Upper half of a slide-in battery pack for a small quadcopter, 200,000 a year, with the means to keep the pack in and let it out by thumb, without tools. Datum: centre line and ground, y aft. The bay's walls are at x ±11.55 and its roof at z 26.9 is 1.1 mm thick, with a window 12 mm wide that ends in an edge at y 41.5. The body ends at y 44. The lower half meets this one at z 21.4, runs from y -15.1 to 51 and has 1.6 mm locating holes at (±9.1, 45.5). Under the latch's end its rear wall rises to z 22.95, 13.8 mm wide. The cell's top is at z 23.45 as far back as y 40.5, and must not be pressed. A power socket, 9 x 5 mm in the front wall, 10.6 x 5 mm behind it and 4.4 mm deep in all, sits in the front at z 21.4 and is pushed on each insertion. A charge board, its top at z 15.8, needs holding down. The 22 g pack must stay in through a 1 m fall.

A latch moulded into the lid saves a spring and its assembly, and ABS is springy enough if the tongue is long. It is 12 mm wide and 1.4 mm thick, rooted at y 29 and free to y 51.

Its barb stands 0.7 mm above the roof's underside and catches the window's edge. The front of the barb slopes, so the pack clicks in by itself. About 3.5 N on three ribs behind the tail frees it: 3.5 N x 19.3 mm / 3.9 mm³ = 17 MPa at the root. Most of the movement is behind the cell, and the lid is thickened under the root. The lower half's raised rear wall stops the tongue's end after 2.4 mm; over the end of the cell it has then sunk about 0.9 mm of the 1.9 mm there.

At the front, two ribs back the power socket against the push of each insertion. Their legs reach down to z 15.8 and hold the charge board, so it needs no screws.

Walls are 1.05 mm, with five vent slots. Two 1.5 mm pins line the halves up for welding.

The part in CadQuery (millimetres):

```python
"""Battery lid. Upper half of the pack, with the spring latch that catches on the bay's roof; 3.5 N on its ribs free it."""

import math
import cadquery as cq

PLATE = 1.1
DRAFT, ROUND_DRAFT = 0.6, 1.2  # degrees, on flat and on round walls
DECK_Z = 28  # top of the bay's roof, which is PLATE thick
LATCH_Y = 41.5  # the edge that the battery's barb catches
PACK = dict(half=11.4, front=-15.1, back=51, low=13.4, seam=21.4, high=26.75, wall=1.05)
PACK_NOSE, PACK_PIN = (1, 0.6), (9.1, 45.5)  # lead-in above and below: long, deep; the pins that locate the halves
PACK_SLOT = (16, 3.8, 6)  # vents: long, wide, pitch
GRIP_Y = (46.2, 48.3, 50.4)
THUMB_H = 2.6
CHARGER = dict(w=20, l=12, r=1, t=0.8, y=-7.9, z=15)  # charge board
LATCH_W = 12
LATCH_T = 1.4
LATCH_ROOT = 29
BARB = 0.7
BARB_W = 7
PLUG_W = 9
PLUG_H = 5
SOCKET_L = 4.4


def tan(degrees):
    return math.tan(math.radians(degrees))


def pair(x, y):
    return [(x, y), (-x, y)]


def block(x0, x1, y0, y1, z0, z1, draft, inset=0.0, radii=None):
    """An oblong drawn from z0 to z1, narrowing by draft on the way; radii are those of its front and back corners."""

    def section(z, inset):
        sketch = cq.Sketch().rect(abs(x1 - x0) - 2 * inset, y1 - y0 - 2 * inset)
        if radii:
            sketch = sketch.vertices("<Y").fillet(radii[0] - inset).reset()
            sketch = sketch.vertices(">Y").fillet(radii[1] - inset).reset()
        return sketch.moved(cq.Location((0, 0, z)))

    return (
        cq.Workplane("XY", origin=((x0 + x1) / 2, (y0 + y1) / 2, 0))
        .placeSketch(section(z0, inset), section(z1, inset + abs(z1 - z0) * tan(draft)))
        .loft(ruled=True)
    )


def across(profile, half):
    """A side profile (y, z) drawn along x, half to each side."""
    return cq.Workplane("YZ").polyline(profile).close().extrude(half, both=True)


half, front, back, seam, wall = (PACK[k] for k in ("half", "front", "back", "seam", "wall"))
top, under, inner = PACK["high"], PACK["high"] - wall, half - wall
rib, barb = front + SOCKET_L + 0.05, DECK_Z - PLATE + BARB

# the battery's case, from the seam up, with its lead-in, its slots and the socket's notch
lid = block(-half, half, front, back, seam, top, DRAFT, radii=(1.3, 4))
run, drop = PACK_NOSE
lid = lid.cut(across([(front - run, top - 2 * drop), (front + 2 * run, top + drop), (front - run, top + drop)], half + 1))
lid = lid.cut(block(-half, half, front, back, seam, under, DRAFT, inset=wall, radii=(1.3, 4)))
lid = lid.cut(cq.Workplane("XY", origin=(0, front, seam)).rect(PLUG_W, 4).extrude(PLUG_H / 2))

long, wide, pitch = PACK_SLOT
first_slot = CHARGER["y"] - 1  # the charge lamp shines through the first slot
vent = cq.Sketch().rect(long, wide).vertices().fillet(wide / 2 - 0.05).reset()
lid = lid.cut(
    cq.Workplane("XY", origin=(0, 0, top))
    .pushPoints([(0, first_slot + wide / 2 + k * pitch) for k in range(5)])
    .placeSketch(vent)
    .extrude(-wall)
)

for side in (1, -1):  # two ribs back the socket; their legs enter the lower half and hold the charge board down
    for x0, x1, low in (
        (PLUG_W / 2 - 1, inner + 0.3, seam),
        (PLUG_W / 2 - 1, inner - 0.2, seam - 2),
        (inner - 1.3, inner - 0.2, CHARGER["z"] + CHARGER["t"]),
    ):
        lid = lid.union(block(side * x0, side * x1, rib, rib + 1.15, under + 0.3, low, DRAFT))

boss_h = under + 0.3 - seam
boss = cq.Solid.makeCone(3.8 / 2, 3.8 / 2 + boss_h * tan(ROUND_DRAFT), boss_h)
for x, y in pair(*PACK_PIN):
    lid = lid.union(cq.Workplane(obj=boss.translate(cq.Vector(x, y, seam))))
lid = lid.union(cq.Workplane("XY", origin=(0, 0, seam)).pushPoints(pair(*PACK_PIN)).circle(1.5 / 2).extrude(-1.5))

# the latch, in its opening
lid = lid.cut(block(-LATCH_W / 2 - 1, LATCH_W / 2 + 1, LATCH_ROOT, back + 1, top + 1, seam, -DRAFT, inset=0.05))
thick = [(LATCH_ROOT - 6, under), (LATCH_ROOT - 4, top - LATCH_T), (LATCH_ROOT, top - LATCH_T), (LATCH_ROOT, under)]
lid = lid.union(across(thick, inner + 0.3))
lid = lid.union(
    cq.Workplane("XY", origin=(0, LATCH_ROOT - 1, top - LATCH_T))
    .box(LATCH_W, back - LATCH_ROOT + 1, LATCH_T, centered=(True, False, False))
)
lid = lid.union(
    across([(LATCH_Y - 3.2, top), (LATCH_Y - 0.1, top), (LATCH_Y - 0.1, barb), (LATCH_Y - 0.7, barb)], BARB_W / 2)
)
for y in GRIP_Y:
    lid = lid.union(
        block(0.2 - LATCH_W / 2, LATCH_W / 2 - 0.2, y - 0.55, y + 0.55, top, top + THUMB_H, ROUND_DRAFT, radii=(0.3, 0.3))
    )

result = lid
```
